A frame is wanted round the touch screen of a laboratory washer. It covers the edge of the opening, holds the display from in front and is wiped with ethanol; gloved fingers must reach the picture's edge.

All sizes are from the screen's centre, on the console's outer face. The opening is 136.4 x 86.4 mm in a 3 mm wall. The glass, 123 x 84 mm, lies flush with the outer face, and its picture is 118 x 77 mm. A seal 0.7 mm thick when squeezed lies between frame and console and between frame and glass.

The display module bears on the wall from inside. At x ±65, y ±40 it has 3.2 mm holes for screws from behind, with 6.4 mm counterbores from in front whose floors lie 7.8 mm below the console's face. No screws may show. The flat part of the console is 158 x 106 mm. We make 1,000 washers a year, and each has one.

Hidden screws and a thin, smooth frame call for a moulding; ABS V0 suits a part next to electronics. The frame is 147 x 100 mm and 2.5 mm thick, so it covers the opening's edge by 5.3 mm at the sides and 6.8 mm above and below.

Four bosses do three jobs. They take tapping screws from behind, which clamp the module to the wall. Standing in the opening's corners with 0.2 mm of play, they centre the frame. And at 8.5 mm long they meet the counterbores' floors exactly when the seal is down to 0.7 mm, so a hard-driven screw can't crush it. They are 6 mm thick, with tapered cores for the screws.

The window matches the 118 x 77 mm picture. Its edges slope back by 20°, so a finger gets to the corners and a cloth leaves no dirt there. The outer edge is rounded by 1 mm.

CAD program (build123d, mm):

```python
"""Bezel. z = 0 is its back, 0.7 mm in front of the console's outer face; z points out of the console."""

from build123d import *

DRAFT = 2
SCREEN_W = 118
SCREEN_H = 77
BEZEL_W = 147
BEZEL_H = 100
BEZEL_T = 2.5
BEZEL_BOSS = 8.5
BEZEL_BOSS_D = 6
BEZEL_SCREWS = [(x, y) for x in (-65, 65) for y in (-40, 40)]
DOWN = (Align.CENTER, Align.CENTER, Align.MAX)

with BuildPart() as bezel:
    with BuildSketch():
        RectangleRounded(BEZEL_W, BEZEL_H, 5)
    extrude(amount=BEZEL_T, taper=DRAFT)
    fillet(bezel.edges().group_by(Axis.Z)[-1], 1)
    with BuildSketch():
        RectangleRounded(SCREEN_W, SCREEN_H, 0.5)
    extrude(amount=BEZEL_T, taper=-20, mode=Mode.SUBTRACT)
    with Locations(*BEZEL_SCREWS):
        Cone(BEZEL_BOSS_D / 2 - 0.1, BEZEL_BOSS_D / 2, BEZEL_BOSS, align=DOWN)
        Cone(1.18, 1.1, BEZEL_BOSS, align=DOWN, mode=Mode.SUBTRACT)

result = bezel.part
```
